Keep a torque limiter's hub on the output shaft of a small reducer. The hub slides onto the 14 mm shaft against a shoulder, over a 5 mm key, and its outer end stands 0.5 mm beyond the shaft's end.

From the shaft's axis: the hub is 25 mm in diameter with a fine thread outside, and its keyway reaches 9.3 mm out. The shaft end has an M5 thread, 12.5 mm deep. An adjusting nut runs on the hub's thread and must come off without disturbing this part; its bore is just under 24 mm.

The gears are spur gears, so there is no working thrust, only the clamping force. The part turns at up to 184 rpm and is the outermost piece of the drive, within reach of a hand. Surroundings are damp. Yearly need: 120.

A disc 21.5 mm in diameter satisfies both neighbours. It overlaps the end of the hub and closes the keyway, yet the adjusting nut passes over it. Because the hub stands 0.5 mm proud of the shaft, the washer clamps the hub against its shoulder and doesn't bottom on the shaft.

I turn it from 303 bar, which cuts freely and suits damp air. It is 5 mm thick, so an M5 countersunk head, about 3 mm deep, sits flush with steel left beneath it. An M5 × 16 screw then reaches 10.5 mm into the shaft, short of the thread's end.

The outer rim has a 3 mm chamfer, since this piece turns in the open. It still leaves a flat land about 2 mm wide round the screw head.

CAD program (CadQuery, mm):

```python
"""End washer."""

import cadquery as cq

CLEAR = {3: 3.4, 4: 4.5, 5: 5.5, 6: 6.6, 8: 9}
COUNTERSINK = 2.24  # times the thread
END_WASHER_D, END_WASHER_T, END_WASHER_CHAMFER = 21.5, 5, 3


washer = (
    cq.Workplane("XY")
    .circle(END_WASHER_D / 2)
    .extrude(END_WASHER_T)
    .faces(">Z")
    .edges()
    .chamfer(END_WASHER_CHAMFER)
    .faces(">Z")
    .workplane()
    .cskHole(CLEAR[5], COUNTERSINK * 5, 90)
)

result = washer
```
